Two jobs for one small insert: open a foil pocket at two places, and lead the patient's breath through it. Heights are from the foil's lid; positions across are from the centre of the insert's socket.

The socket in the ABS lever is 12 × 6 mm, with its mouth 5.9 mm above the lid, 2.8 mm of straight depth, and shallow grooves along both long sides at 7.4 mm. The mouthpiece lies above it. Round the insert, under the lever, is the room that fresh air enters.

The pocket's centre lies 2.1 mm forward of the socket's. The pocket is 10.2 mm front to back, 7 mm across and 2.4 mm deep inside. Don't touch its floor.

The insert comes down with the lever, which turns about an axis 24.3 mm to the left and 15.1 mm below the lid. Most air should bypass the powder: the lever's inlets have 30 mm² and its grid 36 mm², and we need 50 L/min at 4 kPa. No glue. Make 2,000,000 a year.

The blades set the material and process: acetal fills fine points in spark-eroded inserts and is tough enough to cut foil.

Each blade is 3.2 mm wide and reaches 1.9 mm below the lid, 0.5 mm short of the pocket's floor. The tips stand 4 mm either side of the pocket's centre, inside its walls. They are bevelled to a point, slit a flap that stays attached, and hold it down.

Over each blade is an opening of 3.6 × 2.4 mm. Because the pocket lies forward of the socket, one opens into the surrounding room and the other into the hollow plug, so air sweeps the pocket from end to end.

Two slots, 3 mm wide and 4.7 mm high, let the rest of the breath into the plug. They add up to 28 mm². With inlets and grid in series that gives about 62 L/min at a coefficient of 0.7. The slots sit off centre and make the air swirl.

The plug is 0.08 mm larger than its socket, which seals it, and two low beads click into the grooves.

The part in FreeCAD (millimetres):

```python
"""Piercer. Built upright, from the blister's lid: a plate with two blades, and a hollow plug over the outlet."""

import math

import FreeCAD as App
import Part
from FreeCAD import Vector

draft = 0.6
core_draft = 1
press = 0.08
arch_c = Vector(0, 39.2, 0)
socket_l = 12
socket_w = 6
socket_y = 72.5
seat = 2.8
ring_y = 74
ring_high = 0.2
strip_z = 2.1
foil = 0.2
guide_r = 27.3
blade_w, blade_root, blade_tip, blade_deep, blade_t, bypass_w, plate_low, plate_top = 3.2, 0.65, 4, 1.9, 0.85, 3, 0.05, 1.2
lid_y = arch_c.y + guide_r + foil / 2
blade_under = [(blade_root, plate_low), (blade_root + 0.5, -0.8), (blade_tip, -blade_deep)]
blade_open = blade_root + blade_t + 0.15


def blade_openings():
    """The piercer's air inlet and outlet, one over each blade."""
    far = blade_tip + 0.05
    middle = (blade_open + far) / 2
    width, depth = blade_w + 0.4, far - blade_open
    return [
        Part.makeBox(width, depth, plate_top, Vector(-width / 2, y - depth / 2, 0))
        for y in (middle - strip_z, -middle - strip_z)
    ]


def rounded(length, width, radius, z):
    """A rectangle with rounded corners."""
    x, y = length / 2 - radius, width / 2 - radius
    arcs = [
        Part.makeCircle(radius, Vector(cx, cy, z), Vector(0, 0, 1), start, start + 90)
        for cx, cy, start in ((x, y, 0), (-x, y, 90), (-x, -y, 180), (x, -y, 270))
    ]
    edges = []
    for arc, following in zip(arcs, arcs[1:] + arcs[:1]):
        edges += [arc, Part.makeLine(arc.Vertexes[-1].Point, following.Vertexes[0].Point)]
    return Part.Wire(edges)


def drafted(length, width, radius, z, end_z, angle):
    """A rounded block that narrows from z to end_z."""
    inset = abs(end_z - z) * math.tan(math.radians(angle))
    start = rounded(length, width, radius, z)
    end = rounded(length - 2 * inset, width - 2 * inset, radius - inset, end_z)
    return Part.makeLoft([start, end], True, True)


shoulder = socket_y - lid_y

# it slits the lid from its point backward, and holds the uncut flap down, away from the opening above it
profile = blade_under + [(blade_tip, blade_t - blade_deep), (blade_open + 0.2, -0.2), (blade_open, plate_low)]
points = [Vector(-blade_w / 2, y, z) for y, z in profile]
blade = Part.Face(Part.makePolygon(points + points[:1])).extrude(Vector(blade_w, 0, 0))
for side in (-1, 1):
    bevel = Part.makeBox(20, 20, 10, Vector(-10, -10, -10))
    bevel.Placement = App.Placement(
        Vector(0, blade_tip, -blade_deep),
        App.Rotation(Vector(0, 0, 1), Vector(side * 0.5, -1, -0.75)),
    )
    blade = blade.cut(bevel)

plate = Part.Face(rounded(socket_l + 1, socket_w + 4.3, 1.5, plate_low)).extrude(Vector(0, 0, plate_top - plate_low))
plate = plate.translated(Vector(0, -1.85, 0))
body = drafted(socket_l + 1, socket_w + 0.6, 1.5, plate_top, shoulder, core_draft)
plug = Part.Face(rounded(socket_l + press, socket_w + press, 1 + press / 2, shoulder)).extrude(Vector(0, 0, seat - 0.2))
rim = [edge for edge in plug.Edges if edge.BoundBox.ZMin > shoulder + seat / 2]
plug = plug.makeChamfer(0.25, rim)
piece = plate.fuse(body).fuse(plug)

# beads that click into the socket
bead_y = socket_w / 2 + ring_high - 0.6
for x, y in ((-2.2, bead_y), (2.2, -bead_y)):
    piece = piece.fuse(Part.makeCylinder(0.6, 4, Vector(x - 2, y, ring_y - lid_y), Vector(1, 0, 0)))

# swirl chamber and its two bypass slots
top = shoulder + seat
chamber = drafted(socket_l - 1.8, socket_w - 1.8, 1.8, top, plate_top, draft)
half_top = bypass_w / 2
half_low = half_top - (top - plate_top) * math.tan(math.radians(draft))
bypass = []
for x, y in ((3.3, socket_w / 2), (-3.3, -socket_w / 2)):
    points = [
        Vector(x - half_low, y - 2.5, plate_top),
        Vector(x + half_low, y - 2.5, plate_top),
        Vector(x + half_top, y - 2.5, top),
        Vector(x - half_top, y - 2.5, top),
    ]
    bypass.append(Part.Face(Part.makePolygon(points + points[:1])).extrude(Vector(0, 5, 0)))
for hollow in [chamber] + bypass + blade_openings():
    piece = piece.cut(hollow)

for angle in (0, 180):
    piece = piece.fuse(blade.rotated(Vector(0, 0, 0), Vector(0, 0, 1), angle).translated(Vector(0, -strip_z, 0)))

result = piece.removeSplitter()
Part.show(result)
```
